Front plate of a grinding machine's welded box column. The grinding head's guides and feed screw are mounted on it. Heights are from the column's foot plate, x from the middle.

- The foot plate is below it and the cap's underside is at height 706. The column is 300 mm wide; two 12 mm side plates meet the back of this part, flush with its edges.
- In front, two rail beds 40 mm wide are welded on at x ±100, over its full height.
- Between them, two 10 mm pads take the feed screw's bearing blocks, with M8 x 80 screws that pass 60 mm of block and pad. Screws at x ±35: one pair at height 233, two pairs at 617 and 636.
- The feed screw's axis is 44 mm in front of this plate. It pushes the upper block with up to 4.7 kN.
- Stiffness matters more than strength: the head must hold its height within thousandths. 180 columns a year.

Everything that guides the head hangs on this plate, so it is 20 mm thick, against 12 mm for the column's sides. It is cut by laser from S235, which welds well, to 300 x 706 mm. Nothing on it is machined before welding, because welding would move any finished face.

The thickness also serves the six M8 threads. The screws have 20 mm left after block and pad, and the threads run right through the plate, so all of that length holds. The upper block tips on the face of its pad, 34 mm behind the feed screw's axis. There 4.7 kN makes 160 N·m, which pulls the outer pair with about 2.7 kN each. That is modest for an M8 with so much thread.

The threads are tapped through the pads once the column is welded, so that pad and plate line up.

CAD program (FreeCAD, mm):

```python
"""Column face."""

import FreeCAD as App
import Part
from FreeCAD import Vector


def grid(us, vs):
    """Every pair of the two rows of coordinates."""
    return [(u, v) for u in us for v in vs]


def both(u):
    return (-u, u)


DECK_Z, DECK_T = 910, 38
DECK_TOP = DECK_Z + DECK_T
FEED = (-42, 208)
COLUMN_W = 300
COLUMN_TOP = 1700
FACE_T = 20
COLUMN_CAP_T = 18
PLINTH_T = 28
COLUMN_Z = DECK_TOP + PLINTH_T
COLUMN_H = COLUMN_TOP - COLUMN_CAP_T - COLUMN_Z
NUT_Z = 1305
NUT_L = 41
NUT_FLANGE_T = 10
BUFFER_H, OVERTRAVEL = 30, 1
FIXED_Z = NUT_Z + NUT_L + FEED[1] + OVERTRAVEL + BUFFER_H  # the fixed support's underside
FIXED_L = 35
FIXED_HOLES = grid(both(35), both(9.5))
FREE_L = 26
FREE_HOLES = grid(both(35), [0])
FREE_Z = NUT_Z - NUT_FLANGE_T + FEED[0] - OVERTRAVEL - BUFFER_H - FREE_L / 2


def shift(places, u=0, v=0):
    return [(a + u, b + v) for a, b in places]


def support_screws():
    return shift(FIXED_HOLES, 0, FIXED_Z + FIXED_L / 2) + shift(FREE_HOLES, 0, FREE_Z)


face = Part.makeBox(COLUMN_W, FACE_T, COLUMN_H, Vector(-COLUMN_W / 2, 0, 0))
holes = [
    Part.makeCylinder(8 / 2, FACE_T, Vector(x, 0, z), Vector(0, 1, 0))
    for x, z in shift(support_screws(), 0, -COLUMN_Z)
]
face = face.cut(holes)

result = face
Part.show(result)
```
